This seal shuts the air cushion over one channel of a pipette. It rides on a piston in a smooth 10 mm bore, 19 mm up and down, all day long.

Take the piston's lower end as datum. Its nose is 7 mm across up to 2.4 mm. A groove follows, 5.2 mm across, up to 3.6 mm, and above that a flange of 9.8 mm. At the lowest point the piston's end stops 0.5 mm over the bore's floor, so nothing may hang far below it. The bore has a lead-in 10.7 mm wide at its mouth, through which the piston is pushed in from above.

The air is at most 0.05 bar above or below the room's. Twelve seals share one small motor, so keep the drag of each, greased, to about 0.6 N. The seal meets sample vapour and goes through the autoclave at 121 °C while fitted. Twelve in a pipette make 72,000 a year.

With only 0.05 bar to hold and 0.6 N of drag allowed, a soft lip is better than a squeezed O-ring: it bends to follow the bore instead of being crushed in it. I choose EPDM of 50 Shore A, which bears steam at 121 °C.

The lip stands 0.3 mm over the bore's radius and touches with a band only 0.3 mm high. It is free for 1.6 mm, so it can give way. Its end is level with the piston's, clear of the bore's floor. Behind it the body is 9.3 to 9.4 mm across and does not rub.

Air could also pass between seal and piston. A collar therefore hugs the nose, 0.2 mm tight on the radius, and a bead in the groove is squeezed by 0.25 mm against the flange.

The seal is compression moulded. The mould parts at the lip's end face, so the flash line lies at the band's edge and not across it, and the rubber stretches off the core.

CAD program (FreeCAD, mm):

```python
"""Piston seal. 50 Shore A, greased, and drawn free: the lip stands 0.3 over the bore, a collar hugs the piston's seamless nose by 0.2, and the groove squeezes a bead by 0.25."""

import FreeCAD as App
import Part
from FreeCAD import Vector

BORE = 10
SEAL_Z = 2.4
SEAL_TOP = 3.6
NOSE_D = 7
HUB_D = 5.2


def turned(profile):
    """A profile of (radius, z) revolved about Z."""
    points = [Vector(r, 0, z) for r, z in profile]
    section = Part.Face(Part.makePolygon(points + points[:1]))
    return section.revolve(Vector(0, 0, 0), Vector(0, 0, 1), 360)


lip, hub, collar, root = BORE / 2 + 0.3, HUB_D / 2, NOSE_D / 2 - 0.2, 1.6
seal = turned([(hub, SEAL_Z), (collar, SEAL_Z), (collar, root), (4.05, root), (lip - 0.85, 0), (lip, 0), (lip, 0.3), (4.7, root + 0.2), (4.65, SEAL_TOP),
               (hub + 0.7, SEAL_TOP), (hub + 0.35, SEAL_TOP + 0.25), (hub, SEAL_TOP)])

result = seal
Part.show(result)
```
